- Job: on the connector box of a robot arm, stop a palm, boot or tool from pressing the brake release buttons. One fingertip must still press any one of them.
- Datum: the box's flat outer wall, at the middle of the button row.
- Buttons: six in a line, 17 mm apart. Each rubber cap has a rim 16 mm across and 1 mm high, then a cone that narrows to 10 mm at 4 mm height, and a 10 mm head whose top is at 6 mm. The head travels 2.5 mm; the switch closes after 1.2 mm.
- The wall has two M4 threads on the same line, 124 mm apart.
- Free wall round the row: 150 x 30 mm.
- Metal dust, wash-down, knocks from tools.
- 200 a year.

A rail on each side of the row would still let a thumb press two buttons, so each gets its own well. I mill the guard from 6061 bar, 136 x 24 x 9.5 mm, then tumble and anodise it. At this number a block with drilled holes needs no tooling.

The 9.5 mm height puts the face 3.5 mm above the button heads. A flat object rests on the face; a fingertip reaches in 4.7 mm to close the switch. So would a screwdriver or a hex key: through an open well, anything slimmer than 14.5 mm can release a brake. A spring-closed flap over the six wells keeps such tools out, and the guard isn't fitted without it. The flap is a piece of its own, which I ask of the box's designer: 1.5 mm stainless sheet, 110 x 23.5 mm, hinged along its upper edge between the screw heads. Its lower edge stands 3 mm past the block, so that one fingertip can lift it and reach in under it. The wells are 14.5 mm wide, which leaves 2.5 mm of metal between neighbours at the 17 mm pitch.

The caps' 16 mm rims are wider than the wells. A slot 17 mm wide and 2.5 mm deep along the underside takes all six, with 1.5 mm over them, so the guard never squeezes the rubber. At 2.5 mm height the cone has shrunk to 13 mm and stands free in its well. The ends carry 4.5 mm holes for the M4 screws.

The block carries the flap's hinge. At each end of the flap an ear with a 3.2 mm hole is folded down into an 8 mm wide bay in the block's upper edge. It turns there on a 3 x 20 mm dowel, pressed in from the block's end; I ream the holes to 3 H7 after anodising. The pins lie 3.5 mm in from the face and from the upper edge. A 3.5 mm chamfer between the bays lets the flap turn until it stands square to the wall, clear of the wells. Round each pin, in the 3 mm outside the ear, a torsion spring of five turns of 0.4 mm stainless wire closes it.

The model, in OpenSCAD:

```openscad
// Button guard. Sinks each brake button in a well of its own, wide enough for one fingertip, and carries the flap that keeps tools out

$fn = 96;

BUTTON_PITCH = 17;
BUTTON_GUARD = 9.5;
FINGER_HOLE = 14.5;
GUARD_PITCH = 124;
HINGE = 3.5;  // the flap's pins, in from the face and from the upper edge
BAY = 54;     // the bays for the flap's ears, out from the middle
CLEAR = 4.5;  // clearance hole for M4
eps = 0.01;

buttons = [for (k = [0 : 5]) [(k - 2.5) * BUTTON_PITCH, 0]];

// The outline round two equal circles
module belt(a, b, r) {
    hull()
        for (p = [a, b])
            translate(p) circle(r);
}

// A blind hole along +z, with the bottom that a drill leaves
module drilled(d, depth, tip = 140) {
    rotate_extrude()
        polygon([
            [0, -eps],
            [d / 2, -eps],
            [d / 2, depth],
            [0, depth + d / 2 * tan(90 - tip / 2)]
        ]);
}

difference() {
    translate([-GUARD_PITCH / 2 - 6, -12, 0])
        cube([GUARD_PITCH + 12, 24, BUTTON_GUARD]);

    // room for the caps' rims
    translate([0, 0, -eps])
        linear_extrude(2.5 + eps)
            belt(buttons[0], buttons[5], 8.5);

    for (at = buttons)
        translate([at[0], at[1], 2.5 - eps])
            cylinder(d = FINGER_HOLE, h = BUTTON_GUARD - 2.5 + 2 * eps);

    for (side = [-1, 1]) {
        translate([side * GUARD_PITCH / 2, 0, -eps])
            cylinder(d = CLEAR, h = BUTTON_GUARD + 2 * eps);

        // bays for the flap's ears in the upper edge, which lies at -y
        translate([0, 0, -eps])
            linear_extrude(BUTTON_GUARD + 2 * eps)
                belt([side * BAY, -16], [side * BAY, -8], 4);

        // holes for its pins, reamed to 3 H7
        translate([side * (GUARD_PITCH / 2 + 6), HINGE - 12, BUTTON_GUARD - HINGE])
            rotate([0, -90 * side, 0])
                drilled(3, 20);
    }

    // chamfer that lets the flap turn
    translate([-BAY, 0, 0])
        rotate([90, 0, 90])
            linear_extrude(2 * BAY)
                polygon([
                    [-13, BUTTON_GUARD - HINGE - 1],
                    [HINGE - 11, BUTTON_GUARD + 1],
                    [-13, BUTTON_GUARD + 1]
                ]);
}
```
